Each of a gripper's two fingers is a stack of two of these plates; 80,000 a year. One shape should serve left and right. Datum: the front pivot, x outward, y towards the wrist.

- M3 pivot screws at (0, 0) and (8.775, 19), greased. The finger moves without turning.
- 5.5 mm of height is free for both plates and any shim.
- The jaws must meet when the front pivot is 7.5 mm from the gripper's centre line.
- Up to 45 mm of length is free ahead of the front pivot.
- Fully open, a fixed edge lies 5.15 mm behind the rear pivot.
- Play in the pivots lets a gripping finger lean outward by 0.7 to 2°.
- Loads on one finger: 84 N outward at the jaw, or a 30 N knock across the plates.
- It grips small smooth parts, with no pad to wear out.

Two plates of 2.5 mm fill the height and leave 0.5 mm for a shim. A flat blank can be turned over for the other hand, so one die in 6061-T6 makes all four, serrations included.

The jaw face is 8 mm long, with its tip 7.5 mm inside the front pivot. It is toed in by 1°, so the outward lean brings it near parallel under load. Five notches 0.45 mm deep give bite without a pad.

A heel of 4.7 mm radius clears the fixed edge by 0.45 mm. The shank narrows to about 4.5 mm, 22.5 mm behind the middle of the jaw. There the two plates see 84 x 22.5 / 16.9 = 112 MPa from the grip and 72 MPa from the knock, well under yield.

A 3.2 mm hole near the tip takes a screw that clamps the pair. It leaves about 1.1 mm to a notch, so it is drilled after blanking. The pivot holes are reamed to 3.03 mm.

The model, in CadQuery:

```python
"""Finger plate. Drawn for the right finger; the left finger's plates are the same, turned over."""

import math
import cadquery as cq

PLATE_T = 2.5
BLANK_CORNER_R = 0.6
EDGE_R = 0.3  # the blanks' rims, rolled by the die and the tumbler
M3_HOLE = 3.2  # ISO 273 fine, for screws that clamp
PIVOT_HOLE = 3.03  # reamed, so that the whole wall bears; runs greased on an M3 screw
MODULE = 1.45
FULL_TEETH = 19
PITCH_R = MODULE * FULL_TEETH / 2
LINK_X, LINK_Y = 5, -19  # where the link that carries the front pivot turns on the gripper's frame, from midway between its two gears
HEEL = (PITCH_R - LINK_X, -LINK_Y)
HEEL_R = 4.7
KNEE_Y = -4.5
SHANK_OUTER_END = (1.8, -29.5)
NOSE_W, NOSE_Y = 4, -33.5
JAW_X, JAW_L, JAW_CORNER_R = -7.5, 8, 0.4
JAW_TOE_IN = 1  # degrees; a gripping finger leans out 0.7 to 2 in its pivots' play
SHANK_INNER = [(-1.6, -7), (-2.3, -21)]
KNUCKLE = (-4.3, -4)
TIP_SCREW = (-4.2, -28)
SERRATIONS, SERRATION_PITCH, SERRATION_W, SERRATION_DEPTH = 5, 1.5, 1.1, 0.45


def polar(radius, degrees):
    return radius * math.cos(math.radians(degrees)), radius * math.sin(math.radians(degrees))


lean = math.atan2(*HEEL)
across = cq.Vector(*polar(HEEL_R, -math.degrees(lean)))
heel_outer, heel_inner = cq.Vector(*HEEL) + across, cq.Vector(*HEEL) - across
heel_end = cq.Vector(*HEEL) + cq.Vector(*polar(HEEL_R, 90 - math.degrees(lean)))
knee = (heel_outer.x - (heel_outer.y - KNEE_Y) * math.tan(lean), KNEE_Y)
knuckle_rear = (KNUCKLE[0], heel_inner.y - (heel_inner.x - KNUCKLE[0]) / math.tan(lean))
jaw = [(JAW_X + JAW_L * math.tan(math.radians(JAW_TOE_IN)), NOSE_Y + JAW_L), (JAW_X, NOSE_Y)]
corners = [knuckle_rear, KNUCKLE, *SHANK_INNER, *jaw, (JAW_X + NOSE_W, NOSE_Y), SHANK_OUTER_END, knee]

finger = (
    cq.Workplane("XY")
    .moveTo(heel_outer.x, heel_outer.y)
    .threePointArc((heel_end.x, heel_end.y), (heel_inner.x, heel_inner.y))
    .polyline(corners, includeCurrent=True)
    .close()
    .extrude(PLATE_T)
)
# all corners but the jaw's and the heel's tangent points, then the jaw's
finger = (
    finger.edges("|Z")
    .filter(lambda e: e.Center().x > JAW_X + 1 and e.Center().y < HEEL[1] / 2)
    .fillet(BLANK_CORNER_R)
)
finger = finger.edges("|Z").filter(lambda e: e.Center().x < JAW_X + 1).fillet(JAW_CORNER_R)
finger = finger.faces("|Z").edges().fillet(EDGE_R)

jaw_middle = ((jaw[0][0] + jaw[1][0]) / 2, (jaw[0][1] + jaw[1][1]) / 2, 0)
serrations = cq.Workplane("XY", origin=jaw_middle).transformed(rotate=(0, 0, -JAW_TOE_IN))
for i in range(SERRATIONS):
    y = (i - (SERRATIONS - 1) / 2) * SERRATION_PITCH
    serrations = (
        serrations.moveTo(0, y - SERRATION_W / 2)
        .lineTo(SERRATION_DEPTH, y)
        .lineTo(0, y + SERRATION_W / 2)
        .lineTo(-SERRATION_DEPTH, y)
        .close()
    )
finger = finger.cut(serrations.extrude(PLATE_T))

result = (
    finger.faces(">Z")
    .workplane(origin=(0, 0, PLATE_T))
    .pushPoints([(0, 0), HEEL])
    .hole(PIVOT_HOLE)
    .pushPoints([TIP_SCREW])
    .hole(M3_HOLE)
)
```
